Water jets must not enter between a motor's metal body and the plastic cover over its encoder. From the flat rear end of the motor's frame as datum, the cover's rim stops at 0.8 mm, held there by its own screw columns. The rim is 39.2 mm square outside and 36 mm inside, with two opposite corners fully round. The end bracket's 35.7 mm plinth stands inside it. On one side the bracket rises in a wedge, 20 mm wide at the foot, 17 mm at the top and 5.8 mm high, and the cover's edge follows it at the same 0.8 mm. The motor's frame is 39 mm square, and the bracket plugs its 37 mm bore, chamfered 0.3 mm, flush with the frame's end; the gasket lies across that joint, which is closed with flange sealant. Oil mist and about 95 °C are expected. Make 30,000 a year.

The cover's joint isn't flat, so a ring cut from sheet would have to be stretched over the wedge. I mould the gasket to its final shape in NBR, which withstands the oil.

It is 1 mm thick when free, and the 0.8 mm gap squeezes it by a fifth. The cover's columns set that squeeze, so screw torque can't crush the rubber. Over the wedge the strip climbs, crosses the top and comes down again at the same 1 mm, measured square to each face.

The inside is 36 mm, which lets the plinth centre it with 0.15 mm a side. The outside is 39.8 mm, so on the flats a bead stands 0.4 mm proud of the frame and 0.3 mm proud of the cover. The strip is thus 1.9 mm wide and covers the whole 1.6 mm rim. Under it, the bore's chamfer leaves a groove. Outside that groove the strip still bears on 0.7 mm of the frame at the middle of each flat, and on 0.5 mm at the round corners, where the frame is eased by 0.2 mm. Below the wedge the bracket's joint comes out to the open, and there the sealant, not the gasket, keeps the water out.

The model, in FreeCAD:

```python
"""Cover gasket. Drawn free; the cover squeezes it by a fifth. It loops over the bracket's lug."""

import math
import FreeCAD as App
import Part
from FreeCAD import Vector

MOUNT_ANGLES = (135, 315)
BODY, CORNER_R = 39, 4
LUG_FOOT, LUG_TOP, LUG_H, LUG_X = 20, 17, 5.8, 12.4
COVER = 39.2
COVER_WALL = 1.6
GASKET_T, GASKET_PROUD = 1, 0.4


def polar(radius, angle):
    return radius * math.cos(math.radians(angle)), radius * math.sin(math.radians(angle))


def body_outline(across):
    """A square section with two opposite corners fully round."""
    half = across / 2
    edges = []
    for side in (half, -half):
        radius = math.copysign(CORNER_R + half - BODY / 2, side)
        centre = side - radius
        middle = centre + radius * math.sqrt(0.5)
        edges += [
            Part.LineSegment(Vector(side, 0, 0), Vector(side, centre, 0)).toShape(),
            Part.Arc(Vector(side, centre, 0), Vector(middle, middle, 0), Vector(centre, side, 0)).toShape(),
            Part.LineSegment(Vector(centre, side, 0), Vector(0, side, 0)).toShape(),
            Part.Arc(Vector(0, side, 0), Vector(*polar(side, MOUNT_ANGLES[0]), 0), Vector(-side, 0, 0)).toShape(),
        ]
    return Part.Face(Part.Wire(edges))


def lug_shape(gap, z):
    """The bracket's wedge, on the +x side, which stands on the gasket's seat at z; grown by gap."""
    slope = (LUG_FOOT - LUG_TOP) / 2 / LUG_H
    foot = LUG_FOOT / 2 + gap * math.hypot(1, slope)
    top = foot - slope * (LUG_H + gap)
    points = [(-foot, z), (foot, z), (top, z + LUG_H + gap), (-top, z + LUG_H + gap), (-foot, z)]
    outline = Part.makePolygon([Vector(LUG_X, y, height) for y, height in points])
    return Part.Face(outline).extrude(Vector(BODY / 2, 0, 0))


gasket = body_outline(BODY + 2 * GASKET_PROUD).extrude(Vector(0, 0, LUG_H + GASKET_T))
gasket = gasket.cut(body_outline(COVER - 2 * COVER_WALL).extrude(Vector(0, 0, LUG_H + GASKET_T)))

band = Part.makeBox(2 * BODY, 2 * BODY, GASKET_T, Vector(-BODY, -BODY, 0))
band = band.fuse(lug_shape(GASKET_T, 0)).removeSplitter()
band = band.cut(lug_shape(0, 0))

result = gasket.common(band).removeSplitter()
Part.show(result)
```
